- A drone's camera head rolls without end on this shaft, driven directly.
- Datum: the turret's mounting face; distances run forward along the axis.
- Encoder ring: bore 15, from 9 to 11.5.
- Rear bearing: 20 x 32 x 7, from 19.6. A spring pushes its outer ring forward with 50 N while that is bonded in.
- Motor rotor: bore 26, from 31 to 43; peak torque 0.7 N m.
- Front bearing: 25 x 37 x 7, from 46; its outer ring is held from moving forward.
- Fork plate: aft face at 55.5, with a 25 mm recess 2 deep and four 3.4 mm holes on a 17 mm circle.
- The camera's leads run through the middle, from a slip ring with an 8.9 mm spigot.
- Load: 1.5 kg at 148, at 7 g across the axis, or 8 g aft along it at launch.
- Build rate: 150 a year.

Five parts must run true on one axis, so the shaft is one turned piece of aluminium 6061-T6, 48.5 mm long. The diameters rise from the rear (15, 20, 23, 26 and 28.5 mm) and fall to 25 at the front. Rotor and rear bearing therefore slide on from behind, and the front bearing from ahead.

The 23 mm shoulder takes the spring's push from the rear bearing, and the 28.5 mm collar passes it to the front one. That removes the play from both. At launch the 23 mm shoulder passes 1.5 x 8 x 9.81 = 118 N aft into the rear bearing.

The load is 103 N, 98 mm ahead of the front bearing: 10 N m, or about 7 MPa in the 25 mm section before screw holes. Strength leaves room for a 9 mm bore, which takes the slip ring's spigot and the leads.

The front end runs 2 mm into the fork's recess and centres it. Four M3 threads, 8 mm deep, lie midway between bore and outside, with 2.5 mm of metal on each side.

The part in OpenSCAD (millimetres):

```openscad
// Roll shaft.

$fn = 96;
eps = 0.01;

COLLAR_L = 18;
COLLAR_PLATE = 2;
ROLL_MOTOR = [50, 35, 26, 16, 18, 0.6];
STACK = 8;
FRONT_BEARING = [25, 37, 7];
REAR_BEARING = [20, 32, 7];
ROLL_WAVE = [31.6, 26.4, 0.4, 1.6];  // wave washer: outside, bore, sheet, working height
WIRE_BORE = 9;
ROLL_STACK_AT = 41;
FRONT_BEARING_AT = 46;
FORK_AT = 55.5;
FORK_PILOT = 2;
FORK_SCREW_R = 8.5;
ENCODER_BORE = 15;
ENCODER_H = 3.6;
RING_T = 2.5;
RING_AT = ENCODER_H + 0.9;  // the magnet ring above the read head's feet
TAP_RUN_OUT = 2;  // core hole beyond a blind thread

module ring(radius, count = 4, start = 45) {
    for (k = [0 : count - 1])
        rotate([0, 0, start + k * 360 / count])
            translate([radius, 0, 0])
                children();
}

// A turned contour of [diameter, z] or [diameter, z, chamfer] as plain points; its ends lie on end faces.
function broken(steps) = [
    for (k = [0 : len(steps) - 1])
        let (here = [steps[k][0] / 2, steps[k][1]])
        each len(steps[k]) < 3 ? [here] : [
            for (j = [k - 1, k + 1])
                let (
                    edge = steps[k][2],
                    way = j >= 0 && j < len(steps) ? [steps[j][0] / 2, steps[j][1]] - here : [-edge, 0]
                )
                here + way / norm(way) * abs(edge)
        ]
];

// A round piece about z. The outside runs from low z to high, the inside back down;
// a chamfer at a bore's mouth is negative.
module turned(outside, inside) {
    rotate_extrude()
        polygon(concat(broken(outside), broken(inside)));
}

// The room of a blind tapped hole: the thread, and the core hole beyond it.
module tapped(d, depth) {
    core = d == 3 ? 2.5 : 3.3;
    tip = -depth - TAP_RUN_OUT - 0.3 * core;
    turned(
        [[0.02, tip], [core, -depth - TAP_RUN_OUT], [core, -depth], [d, -depth], [d, eps]],
        [[0, eps], [0, tip]]
    );
}

COLLAR_BACK = COLLAR_L - COLLAR_PLATE;
REAR_BEARING_AT = COLLAR_L + ROLL_WAVE[3];
ROLL_RING_AT = COLLAR_BACK - RING_AT;
ROLL_SHAFT_ENDS = [ROLL_RING_AT - RING_T, FORK_AT + FORK_PILOT];
ROLL_SHAFT = [
    [ENCODER_BORE - 0.03, ROLL_SHAFT_ENDS[0], 0.3],
    [ENCODER_BORE - 0.03, ROLL_RING_AT],
    [REAR_BEARING[0], ROLL_RING_AT, 0.5],
    [REAR_BEARING[0], REAR_BEARING_AT + REAR_BEARING[2]],
    [23, REAR_BEARING_AT + REAR_BEARING[2]],
    [23, ROLL_STACK_AT - STACK - 3],
    [ROLL_MOTOR[2] - 0.03, ROLL_STACK_AT - STACK - 3, 0.5],
    [ROLL_MOTOR[2] - 0.03, ROLL_STACK_AT + 2],
    [28.5, ROLL_STACK_AT + 2],
    [28.5, FRONT_BEARING_AT],
    [FRONT_BEARING[0], FRONT_BEARING_AT],
    [FRONT_BEARING[0], ROLL_SHAFT_ENDS[1], 0.5]
];
ROLL_SHAFT_BORE = [
    [WIRE_BORE, ROLL_SHAFT_ENDS[1], -0.3],
    [WIRE_BORE, ROLL_SHAFT_ENDS[0], -0.3]
];
FORK_THREAD = 8;

difference() {
    turned(ROLL_SHAFT, ROLL_SHAFT_BORE);
    translate([0, 0, ROLL_SHAFT_ENDS[1]])
        ring(FORK_SCREW_R)
            tapped(3, FORK_THREAD);
}
```
